- Job: a fixing point on the floor of a sealed rover hull, for motor brackets, battery tray and electronics pillars.
- Floor: 3 mm aluminium 5052 with a 10.2 mm round hole at each point. Nothing may stand more than 2 mm below the floor.
- The fixed parts rest 20 mm above the floor's upper face. They are held by M6 screws or studs that enter up to 10 mm.
- Load: up to 520 N, up or down, from a motor's 50 N m reaction over two points 96 mm apart.
- Sewer water wets the underside; none may reach the hull along the thread.
- 24 a year.

The hull must stay tight, so the thread is blind. The M6 thread is 13 mm deep and its core drill 15, which takes the 10 mm stud and leaves 8 mm of solid metal down to the underside.

The boss is 6061-T6, which welds to the 5052 floor. It is turned from bar: a 20 mm body, 20 high, sets the height of the fixed parts. A 10 mm spigot, 3 long, drops into the floor's hole and ends flush below. It locates the boss without a jig, and the weld runs round it from underneath, so the upper seat stays clean. A 0.5 mm chamfer leads the spigot in. The spigot is turned in a second holding.

The model, in CadQuery:

```python
"""Floor boss. Its spigot stands in a hole of the floor, and is welded round from below."""

import cadquery as cq

SHEET_T = 3
PITCH = {3: 0.5, 4: 0.7, 5: 0.8, 6: 1, 8: 1.25}
BOSS_D = 20
BOSS_H = 20
BOSS_THREAD = 13
BOSS_SPIGOT_D = 10


def turned(*points):
    """Half section (radius, z) of a round piece."""
    return cq.Workplane("XZ").polyline(points).close()


BOSS_SPIGOT = [(BOSS_SPIGOT_D / 2 - 0.5, -SHEET_T), (BOSS_SPIGOT_D / 2, 0.5 - SHEET_T), (BOSS_SPIGOT_D / 2, 0), (BOSS_D / 2, 0)]
BOSS_SKIN = [(BOSS_D / 2, BOSS_H - 0.5), (BOSS_D / 2 - 0.5, BOSS_H)]


def tap(body, d, depth):
    """A blind tapped hole down from the top face: the thread, and the core drill two pitches deeper."""
    body = body.faces(">Z").workplane(origin=(0, 0, 0)).hole(d, depth)
    return body.faces(">Z").workplane(origin=(0, 0, 0)).hole(core(d), depth + 2 * PITCH[d])


def core(d):
    return round(d - PITCH[d] + 0.001, 1)


boss = turned((0, -SHEET_T), *BOSS_SPIGOT, *BOSS_SKIN, (0, BOSS_H)).revolve(360, (0, 0, 0), (0, 1, 0))
boss = tap(boss, 6, BOSS_THREAD)

result = boss
```
